- Job: the bottom plate of a small quadcopter. It joins four motor arms and carries the landing skid, the battery and a power board.
- Datum: plate centre, x to the rear, y to the side, in mm.
- Arms lie on top, each held by three M3 screws at (±53.9, ±38.2), (±63.5, ±35.3) and (±55.2, ±25.3). They run outward at 17° to the y axis; each motor is 81.5 from the innermost screw.
- Skid below: M3 at (-53, ±11.7) and (51, ±11.7).
- Power board above: M3 on a 30.5 square about the centre.
- Battery strap, 16 wide, round the plate at x = -4.
- Propeller discs, radius 63.5 about each motor, should stay clear of the plate in plan.
- Load: 20 N down on any one motor, without lasting bend.
- Outdoors, dry, dusty.
- 2,000 a year.

The knock decides the material. At the inner arm screw the moment is 20 × 81.5 = 1,630 N mm. Each arm rests on a lobe 20 mm wide; less the 3.2 mm hole and at 2 mm thickness, that gives 1,630 / (16.8 × 2² / 6) = 146 MPa. 7075-T6 yields near 500 MPa. A phenolic plate of this thickness would be likely to break.

The outline is routed from flat sheet, with no bends. The lobes end 65.5 mm from the motor axes, which keeps them outside the propeller discs. Between them the plate narrows to 45 mm, where the strap goes round.

All screw holes are 3.2 mm clearance holes, so nothing is tapped in thin sheet. Six slots of 22 × 2.6 mm along the edges take out about 2 g. Corners have radii of 3 to 7 mm, which a router cutter follows easily. The plate is black anodised.

CAD program (FreeCAD, mm):

```python
"""Lower plate."""

import math
import FreeCAD as App
import Part
from FreeCAD import Vector

DIAGONAL, MOTOR_X, ARM_SWEEP = 260, 79, 17
MOTOR_Y = math.sqrt((DIAGONAL / 2) ** 2 - MOTOR_X**2)
CORNERS = {"front left": (-1, -1), "rear left": (1, -1), "rear right": (1, 1), "front right": (-1, 1)}
SIDES = (-1, 1)
PLATE_T = 2
HALF_W = 22.5
M3_CLEAR = 3.2
ARM_BOLTS = [(69.5, -5), (69.5, 5), (81.5, 0)]  # from the motor along the arm, and across it
LOBE_END, LOBE_W, LOBE_ROOT = 65.5, 10, 44
ARM_ROOT = 86
EDGE_SLOT_Y = 19.3
BARS_X = (-52, 50)
SKID_BOLT_OUT = 1
SKID_BOLT_Y = 11.7
SKID_BOLTS = [(x + end * SKID_BOLT_OUT, s * SKID_BOLT_Y) for x, end in zip(BARS_X, SIDES) for s in SIDES]
PDB_HOLES = [(sx * 15.25, sy * 15.25) for sx in SIDES for sy in SIDES]  # 30.5 mm board pattern


def on_arm(along, across, sx=1, sy=1):
    """A point of the arm in that corner; across counts away from the craft's middle."""
    a = math.radians(ARM_SWEEP)
    return sx * (MOTOR_X - along * math.sin(a) + across * math.cos(a)), sy * (MOTOR_Y - along * math.cos(a) - across * math.sin(a))


SPACERS = [on_arm(*bolt, *corner) for corner in CORNERS.values() for bolt in ARM_BOLTS]


def rounded(corners):
    """A polygon of (x, y, corner radius)."""
    points = [Vector(x, y, 0) for x, y, _ in corners]
    arcs = []
    for i, (_, _, radius) in enumerate(corners):
        p = points[i]
        u = (points[i - 1] - p).normalize()
        v = (points[(i + 1) % len(points)] - p).normalize()
        half_angle = u.getAngle(v) / 2
        setback = radius / math.tan(half_angle)
        middle = p + (u + v).normalize() * (radius / math.sin(half_angle) - radius)
        arcs.append((p + u * setback, middle, p + v * setback))
    edges = []
    for i, (start, middle, end) in enumerate(arcs):
        edges.append(Part.LineSegment(arcs[i - 1][2], start).toShape())
        edges.append(Part.Arc(start, middle, end).toShape())
    return Part.Face(Part.Wire(edges))


def both_sides(half):
    return half + [(x, -y, r) for x, y, r in reversed(half)]


def lobes():
    """The plate's edge from the front arm's lobe to the rear arm's."""
    rear = [(LOBE_ROOT, HALF_W, 7), (*on_arm(LOBE_END, -LOBE_W), 3), (*on_arm(LOBE_END, LOBE_W), 3)]
    return [(-x, y, r) for x, y, r in reversed(rear)] + rear


def slot(x, y, length, width):
    """A slot along x through the plate, centred on (x, y)."""
    r = width / 2
    h = length / 2 - r
    wire = Part.Wire([
        Part.LineSegment(Vector(x - h, y - r, 0), Vector(x + h, y - r, 0)).toShape(),
        Part.Arc(Vector(x + h, y - r, 0), Vector(x + h + r, y, 0), Vector(x + h, y + r, 0)).toShape(),
        Part.LineSegment(Vector(x + h, y + r, 0), Vector(x - h, y + r, 0)).toShape(),
        Part.Arc(Vector(x - h, y + r, 0), Vector(x - h - r, y, 0), Vector(x - h, y - r, 0)).toShape(),
    ])
    return Part.Face(wire).extrude(Vector(0, 0, PLATE_T))


end_x, end_y = on_arm(ARM_ROOT, LOBE_W)
outline = rounded(both_sides([(-end_x, end_y, 4), *lobes(), (end_x, end_y, 4)]))
plate = outline.extrude(Vector(0, 0, PLATE_T))
holes = [Part.makeCylinder(M3_CLEAR / 2, PLATE_T, Vector(x, y, 0)) for x, y in SPACERS + SKID_BOLTS + PDB_HOLES]
slots = [slot(x, s * EDGE_SLOT_Y, 22, 2.6) for x in (-31, 0, 31) for s in SIDES]

result = plate.cut(holes + slots)
Part.show(result)
```
